If a robot's vertical axis runs away, this part must stop it. It sits under the turning link and meets a tooth on the fixed base. The tooth lies at the front, between radii 79 and 92 from the axis, and covers 3° to each side; contact is wanted when the link has turned 172° either way.

The link's underside is flat aluminium, at least 12 thick, and can be drilled. Between it and the base's deck are 9 mm, inside a recess of radius 93, and a turning hub fills the middle out to radius 55. From there to radius 71 the deck is open all round, with 15 mm free below its level. In the deck, under radii 74.5 to 92, lies the loose slider that carries the tooth; it must not lift out when it is struck. The tooth gives way at a moment of 1.2 kN m about the axis. Eighty a year, greased surroundings.

Contact at 172° leaves 8° for the half widths of tooth and lug together. The tooth takes 3°, so the lug gets 5° to each side, at the rear of the link. It reaches to radius 92.

At 85.5 mm, 1.2 kN m is about 14 kN. The lug is 8 thick and 13.6 wide at its root, and bends there with roughly 430 MPa. Mild steel would yield, so I use 42CrMo4 hardened to 40 HRC. A flat shape in 8 mm plate is cut by laser; the holes are drilled before hardening, those for the dowels 1 mm under size. The quench shifts these, and a reamer alone would follow them, so they are afterwards milled true to 7.8 with a carbide end mill and then reamed with carbide, and the part is blackened.

The lug grows out of a rim that covers 100° between radii 56.5 and 78. It clears the hub by 1.5 mm, passes 1 mm inside the tooth, and lies over the slider's inner edge when the lug strikes, which keeps it down. Two Ø8 dowels, 44 apart, carry the blow with about 11 kN each, or 217 MPa of shear. They must be hardened pins (ISO 8734): a soft one may have only 400 MPa of tensile strength, and shears off at about 240. Three M6 screws only hold the part up. Their heads hang in the open ring between radii 59 and 69, and reach 5 mm below the deck's level.

The part in CadQuery (millimetres):

```python
"""Stop dog. z is the robot's axis and +x the link's front; z = 0 is the lower face, and the link's underside lies on z = 8."""

import math
import cadquery as cq

CLEARANCE = {2: 2.4, 3: 3.4, 4: 4.5, 5: 5.5, 6: 6.6, 8: 9, 10: 11, 12: 13.5}

STOP_TRACK = (74, 92.5)
LUG_ANGLE = 5
TOOTH_ROOT = 79
STOP_PLAY, DOG_THICK = 0.5, 8


def place(r, angle):
    """The point at radius r, so many degrees round from the middle of the lug."""
    a = math.radians(180 + angle)
    return r * math.cos(a), r * math.sin(a)


DOG_RIM, DOG_ARC, DOG_PCD = (56.5, TOOTH_ROOT - 1), 50, 128
DOG_SCREWS, DOG_PINS = ([place(DOG_PCD / 2, a) for a in angles] for angles in ((-40, 0, 40), (-20, 20)))

inner, outer = DOG_RIM
tip = STOP_TRACK[1] - STOP_PLAY
middle = (DOG_ARC + LUG_ANGLE) / 2

dog = (
    cq.Workplane("XY")
    .moveTo(*place(inner, -DOG_ARC))
    .threePointArc(place(inner, 0), place(inner, DOG_ARC))
    .lineTo(*place(outer, DOG_ARC))
    .threePointArc(place(outer, middle), place(outer, LUG_ANGLE))
    .lineTo(*place(tip, LUG_ANGLE))
    .threePointArc(place(tip, 0), place(tip, -LUG_ANGLE))
    .lineTo(*place(outer, -LUG_ANGLE))
    .threePointArc(place(outer, -middle), place(outer, -DOG_ARC))
    .close()
    .extrude(DOG_THICK)
    .edges("|Z")
    .fillet(1)
)

dog = (
    dog.faces(">Z")
    .workplane(origin=(0, 0, DOG_THICK))
    .pushPoints(DOG_SCREWS)
    .hole(CLEARANCE[6])
    .faces(">Z")
    .workplane(origin=(0, 0, DOG_THICK))
    .pushPoints(DOG_PINS)
    .hole(8)
)

result = dog
```
